Twelve of these stand round a pool's wall, between a foot plate and a rim plate whose facing surfaces are 1,315 mm apart.

Datum: the wall's outer face. Keep 3.5 mm off it for the liner's clips. Each plate has two tabs, 24 mm wide, centred 24 mm out from the wall and 107.1 mm apart over their outer faces. Each tab has a 4 mm pilot hole 18 mm from its plate. A moulded cover round the foot needs something to catch on in each flank, 16 mm out and 52.5 mm above the plate.

One upright per pool must stand over two rows of nuts, 41 mm wide in all and reaching 15.5 mm out. Four per pool take water pressure: 3.1 kN, greatest at the bottom and fading to nothing at the top, centred 0.47 m up. Rain and splashes. 72,000 a year.

The four loaded uprights decide the section, and making all twelve alike keeps one set of rolls. The load bends the column by about 0.128 x 3.1 kN x 1.26 m = 0.5 kN·m. A channel 110 mm wide and 50 mm deep in 1.2 mm galvanised steel, with 25 mm lips turned in at the back, comes to an estimated 137 MPa against 140. That is tight and has to be tested.

It is open toward the wall. The lips leave a 60 mm mouth, which swallows the 41 mm of nuts. The flanks close over the tabs with 0.25 mm a side, and a 5.5 mm hole through both flanks at each end takes the screws. Shallow grooves and chamfered corners break up the wide face.

The 5 x 8 mm windows for the foot cover are punched at both ends, so it fits either way up. It is punched, roll-formed, cut to 1,315 mm and painted white.

The model, in CadQuery:

```python
"""Upright, lying along x. z = 0 is its wide face, 53.5 mm out from the wall, and z runs back toward the wall."""

import cadquery as cq

HEIGHT = 1320
BACK = 3.5  # from the wall to the upright's back
TAP_CLEAR = 5.5
PLATE_T = 2
BASE = PLATE_T  # the top of the foot plate, on which the upright stands
TAB_Y = 24
TAB_Z = 20
LEDGE_T = 1
DECK = HEIGHT - LEDGE_T
HEAD = DECK - PLATE_T
COLUMN_L = HEAD - BASE
UPRIGHT_T, UPRIGHT_W, UPRIGHT_D = 1.2, 110, 50  # sized for the four that take water pressure
UPRIGHT_HALF = [(20, 0), (23, 3), (27, 3), (30, 0), (36, 0), (39, 3), (47, 3), (UPRIGHT_W / 2, 11), (UPRIGHT_W / 2, UPRIGHT_D)]
UPRIGHT_OPENING = 60  # between the lips
UPRIGHT_FACE = BACK + UPRIGHT_D
CATCH_Y = 16
CATCH_L = 8
CATCH_H = 5
UPRIGHT_CATCH = 52.5
END_HOLE = TAB_Z - PLATE_T


def both_sides(half):
    return [(-y, z) for y, z in reversed(half)] + list(half)


def in_groove(edge):
    """The bends at the bottoms of the grooves, which turn the other way."""
    c = edge.Center()
    return abs(c.y) < 40 and 2 < c.z < 4


# The sheet has an inside radius of its own thickness at each bend
bar = cq.Workplane("YZ").polyline(both_sides(UPRIGHT_HALF)).close().extrude(COLUMN_L)
bar = bar.edges("|X").filter(lambda e: not in_groove(e)).fillet(2 * UPRIGHT_T)
bar = bar.edges("|X").filter(in_groove).fillet(UPRIGHT_T)
bar = bar.faces("<X or >X").shell(-UPRIGHT_T)

opening = (
    cq.Workplane("XY", origin=(COLUMN_L / 2, 0, UPRIGHT_D))
    .box(COLUMN_L + 2, UPRIGHT_OPENING, 4 * UPRIGHT_T)
)

# Holes and windows through both sides
side_holes = (
    cq.Workplane("XZ")
    .pushPoints([(x, UPRIGHT_FACE - TAB_Y) for x in (END_HOLE, COLUMN_L - END_HOLE)])
    .circle(TAP_CLEAR / 2)
    .extrude(UPRIGHT_W, both=True)
)
catches = (
    cq.Workplane("XZ")
    .pushPoints([(x, UPRIGHT_FACE - CATCH_Y) for x in (UPRIGHT_CATCH, COLUMN_L - UPRIGHT_CATCH)])
    .rect(CATCH_H, CATCH_L)
    .extrude(UPRIGHT_W, both=True)
)

result = bar.cut(opening).cut(side_holes).cut(catches)
```
